- Swings the finger that presses a glass slide into its nest on a microscope stage.
- Sits round the finger's pivot, in a ring-shaped room between 6.4 and 10 mm diameter and 4.4 mm high.
- Ends hook into 1.3 mm holes, 4.2 mm from the axis: one in the fixed cap above at 130 degrees, one in the finger below at 93 degrees with the finger closed. Angles run anticlockwise from above.
- The finger opens 30 degrees clockwise. With a slide in place it stands at 21 degrees and should press with about 1 N, 64 mm from the pivot.
- Opened by a fingertip many times a day.
- Wiped with 70% ethanol.
- 800 a year.

One newton at 64 mm asks for a little over 64 N mm at 21 degrees, from a coil that fits a narrow ring. I coil 0.9 mm stainless spring wire on a 4 mm mean radius, with three turns as fitted. The rate is 193,000 x 0.9⁴ / (64 x 8 x 3) = 82 N mm per radian.

The free spring is coiled 28 degrees short of its fitted shape. At 21 degrees it is therefore wound by 49 degrees and gives 70 N mm, or 1.1 N on the glass. Fully open it gives 83 N mm, about 1,160 MPa of bending stress, which hard spring wire carries.

The coil is right-handed, so opening winds it tighter. Its inside shrinks from 7.1 to about 6.9 mm and still clears the 6.4 mm boss. The coil is 3.75 mm high. Each end turns through a 1.35 mm bend into a short upright leg for its hole.

CAD program (build123d, mm):

```python
"""Finger spring. Right-hand coil; one leg drops into the finger, the other rises into the cap.

Drawn as fitted with the finger closed, not free; x points to 111 degrees on the stage.
"""

from build123d import *

SPRING_WIRE, SPRING_R, SPRING_TURNS, SPRING_PITCH = 0.9, 4, 3, 0.95
SPRING_BEND_R, SPRING_LEG = 1.35, 0.4

height = SPRING_TURNS * SPRING_PITCH
with BuildPart() as spring:
    with BuildLine() as path:
        coil = Helix(SPRING_PITCH, height, SPRING_R)
        for end, way in ((0, -1), (1, 1)):
            knee = TangentArc(coil @ end, coil @ end + Vector(0, way, way) * SPRING_BEND_R, tangent=(coil % end) * way)
            Line(knee @ 1, knee @ 1 + (knee % 1) * SPRING_LEG)
    with BuildSketch(Plane(path.wire() @ 0, z_dir=path.wire() % 0)):
        Circle(SPRING_WIRE / 2)
    sweep(path=path.wire(), is_frenet=False)

result = spring.part
```
